Design the panel that shuts one end of a welded machine cabinet.
- The opening is 700 mm wide between two legs of 50 mm square tube with 8 mm corner radii, and 588.5 mm high between the floor sheet and the upper rail.
- The legs' facing sides have M5 threads on their centrelines, 25 mm in from the outer face: 293.5 mm above the floor sheet, and 220 mm above and below that.
- Welding scatters the opening by about a millimetre.
- Another machine may stand close by, so the panel is tightened from inside the cabinet.
- It keeps out dust and hands, and carries only its own earth stud, as the cabinet holds 230 V equipment. The stud is M5 x 12, welded to the inner face 160 mm above the middle threads and, seen from inside, 290 mm left of the panel's middle.
- One per cabinet, 20 a year.

Screws from inside into the legs' facing sides call for a shallow tray whose flanges lie along the legs. It is laser-cut from 1.5 mm DC01 and folded on all four edges, which also stiffens the face. The earth stud, which the program leaves out, is welded on after folding. The panel is then powder-coated with the stud masked, so that the earth wire's lug meets bare metal.

The tray is 698 mm wide, which leaves 1 mm at each leg for shims picked to suit the welded frame. It is 585 mm high, 1 mm clear of the floor sheet and 2.5 mm clear of the upper rail. Its face sits 8 mm inside the legs' outer faces, where the tube's corner radius ends. The threads are then 17 mm behind the face, and so are the holes in the flanges. With 30 mm flanges, 13 mm of sheet remains beyond each hole's centre, enough for the screw head.

The six holes are 7 mm for M5 screws, so the panel can shift a millimetre in height and depth.

The slots left round the flanges, 1 mm at the legs and floor and 2.5 mm at the top, stop hands but would let dust in. So would the tray's four corners, where the folds leave a hole 1.5 mm square in the face and a 0.4 mm slit between the flanges. Once the screws are tight, the fitter therefore closes all of these from inside with polyurethane joint sealant: a bead along all four flanges, and one down each corner from the flanges' edges to the face. Silicone is ruled out, as its vapour can foul the contacts of switchgear in the cabinet. To take the panel off, the beads along the flanges are cut with a knife, and they are laid anew when it goes back.

The part in CadQuery (millimetres):

```python
"""Near side panel."""

import math

import cadquery as cq

DEPTH = 800
TUBE = 50
TUBE_R = 8
CASTER_H = 120
PAD_T = 15
LEG_H = 690
LEG_Z = CASTER_H + PAD_T
FRAME_TOP = LEG_Z + LEG_H
SIDE_L = DEPTH - 2 * TUBE
SILL_Z, LINTEL_Z = LEG_Z + TUBE, FRAME_TOP - TUBE
SHEET = 1.5
FLOOR_T = 1.5
FLOOR_Z, CEILING_Z = SILL_Z + FLOOR_T, LINTEL_Z - SHEET
BAY_H = CEILING_Z - FLOOR_Z
PANEL_D, PANEL_SCREWS = 30, (-220, 0, 220)
PANEL_SHIM = 1  # picked at assembly, to take up the scatter of folding and welding
PANEL_W = SIDE_L - 2 * PANEL_SHIM


def flange(turn, across, along, depth, t, ears=0):
    """An edge of a sheet that is so far across, bent up at a radius of one thickness."""
    s = math.sqrt(0.5)
    bend = (
        cq.Workplane("YZ", origin=(0, across / 2 - 2 * t, 2 * t))
        .moveTo(0, -2 * t)
        .threePointArc((2 * t * s, -2 * t * s), (2 * t, 0))
        .lineTo(t, 0)
        .threePointArc((t * s, -t * s), (0, -t))
        .close()
        .extrude(along / 2, both=True)
    )
    wall = (
        cq.Workplane("XY")
        .box(along + ears, t, depth - 2 * t, centered=(True, False, False))
        .translate((0, across / 2 - t, 2 * t))
    )
    return bend.union(wall).rotate((0, 0, 0), (0, 0, 1), turn)


def tray(length, width, depth, t):
    """Sheet with its outer face on z = 0 and its long edges, and its ends too, bent up."""
    body = cq.Workplane("XY").box(length - 4 * t, width - 4 * t, t, centered=(True, True, False))
    for turn, across, along in ((0, width, length), (180, width, length), (90, length, width), (270, length, width)):
        body = body.union(flange(turn, across, along - 4 * t, depth, t, 2 * t - 0.6))
    return body


def side_panel():
    panel = tray(PANEL_W, BAY_H - 2, PANEL_D, SHEET)  # sealant closes the slots round it and its corners at assembly
    screws = (
        cq.Workplane("YZ")
        .pushPoints([(v, TUBE / 2 - TUBE_R) for v in PANEL_SCREWS])
        .circle(7 / 2)
        .extrude(PANEL_W, both=True)
    )
    return panel.cut(screws)


result = side_panel()
```
